In the gear train of a toy robot, one compound gear passes the drive between two gears that share an axle. 200,000 a year. Datum: z along its own fixed 2 mm pin.

- The other axle is parallel, 13 mm away.
- Input: a 12-tooth pinion, module 0.5, profile shift +0.3, at z 9.9–15.9.
- Output: a 40-tooth wheel, module 0.5, shift −0.3, at z 7.1–9.6. Reduction is 3.33 to 1 at each mesh.
- Speed about 180 rpm. The output tooth force is 7 N in use and 18.8 N if the mechanism jams.
- End stops on the pin at z = 7.1 and z = 17.
- A motor pinion crosses above, at 4.9 to 9.9 mm from the pin, down to z = 11.65. Its 2 mm shaft, at z = 14.8, ends 3 mm from the pin's axis.
- Greased, indoors.

The ratios and the 13 mm spacing call for 40 teeth on the input side and 12 on the output side. Acetal runs well on a steel pin with a little grease, and moulding makes both sets of teeth in one piece.

A plain 12-tooth pinion would be undercut, so its profile is shifted by +0.3 and the wheel's by −0.3, which keeps the spacing. The pinion is 2.7 mm long and meshes over 2.4 mm. In a jam it sees 18.8 / (2.4 × 0.5 × 0.245) = 64 MPa by the factor for an unshifted tooth, close to yield, so this is the place to test.

The wheel carries only 18.8 × 3 / 10 = 5.6 N and can be 1.4 mm thick. It ends at z = 11.3, which leaves 0.35 mm under the motor pinion. A slim hub of about 4.2 mm runs up to z = 16.9 past the end of the motor shaft. The gate is sunk 0.5 mm into the hub's end so that its stub can't rub.

The part in FreeCAD (millimetres):

```python
"""Step gear."""

import FreeCAD as App
import Part
from FreeCAD import Vector
from math import acos, cos, degrees, pi, radians, sin, tan

PIN_DRAFT = 0.6
GAP = 0.1  # between the hub's end and the upper end stop
PIN_RUN = 2.12
MODULE, SHIFT, BACKLASH = 0.5, 0.3, 0.06
PINION_TEETH = 12
WHEEL_TEETH = 40
STEP_FACE = 1.4
HUB_D = 4.2
HUB_GATE = 1.75
GATE_WELL = 0.5
MIDDLE_WHEEL_Z = 9.9
STEP_PINION_Z = 7.2
MOTOR_CROWN_Z = 17


def slope(angle):
    return tan(radians(angle))


def around(radius, angle):
    return Vector(radius * cos(radians(angle)), radius * sin(radians(angle)), 0)


def post(at, root, tip, d, draft=PIN_DRAFT):
    """A boss or a core pin along Z, d across at its tip."""
    length = abs(tip - root)
    return Part.makeCone(d / 2 + length * slope(draft), d / 2, length, Vector(*at, root), Vector(0, 0, tip - root))


def toothed(teeth, module, shift=0):
    """An involute gear of 20 degrees with round roots and a tooth on +X."""
    pitch = module * teeth / 2
    base, root, tip = pitch * cos(radians(20)), pitch + module * (shift - 1.25), pitch + module * (shift + 1)
    thick = module * (pi / 2 + 2 * shift * slope(20)) - BACKLASH * module / MODULE

    def half(r):
        angle = acos(min(base / r, 1))
        return degrees(thick / (2 * pitch) + slope(20) - radians(20) - tan(angle) + angle)

    foot = root + 0.3 * module
    low = max(foot, base)
    flank = [low, (2 * low + tip) / 3, tip]
    edges = []
    for k in range(teeth):
        middle, after = k * 360 / teeth, (k + 1) * 360 / teeth
        up, down = [[around(r, middle + side * half(r)) for r in flank] for side in (-1, 1)]
        feet = [around(foot, middle + side * half(low)) for side in (-1, 1)]
        if low > foot:
            edges.append(Part.LineSegment(feet[0], up[0]))
        edges += [Part.Arc(*up), Part.LineSegment(up[2], down[2]), Part.Arc(*down[::-1])]
        if low > foot:
            edges.append(Part.LineSegment(down[0], feet[1]))
        edges.append(Part.Arc(feet[1], around(root, (middle + after) / 2), around(foot, after - half(low))))
    return Part.Face(Part.Wire([e.toShape() for e in edges]))


def spur(teeth, shift, z0, z1, module=MODULE):
    return toothed(teeth, module, shift).translated(Vector(0, 0, z0)).extrude(Vector(0, 0, z1 - z0))


def bore(d, z0, z1, lead=0.3):
    """A through bore with a lead-in at both ends."""
    r = d / 2
    lower = Part.makeCone(r + lead, r, lead, Vector(0, 0, z0))
    middle = Part.makeCylinder(r, z1 - z0 - 2 * lead, Vector(0, 0, z0 + lead))
    upper = Part.makeCone(r, r + lead, lead, Vector(0, 0, z1 - lead))
    return middle.multiFuse([lower, upper])


def gate_well(radius, face):
    return post((radius, 0), face, face - GATE_WELL, 1.8, 10)


low, top = STEP_PINION_Z, MOTOR_CROWN_Z - GAP
pinion = spur(PINION_TEETH, SHIFT, low, MIDDLE_WHEEL_Z)
wheel = spur(WHEEL_TEETH, -SHIFT, MIDDLE_WHEEL_Z, MIDDLE_WHEEL_Z + STEP_FACE)
hub = post((0, 0), MIDDLE_WHEEL_Z, top, HUB_D)
gear = pinion.multiFuse([wheel, hub]).removeSplitter()
gear = gear.cut(bore(PIN_RUN, low, top)).cut(gate_well(HUB_GATE, top))

result = gear
Part.show(result)
```
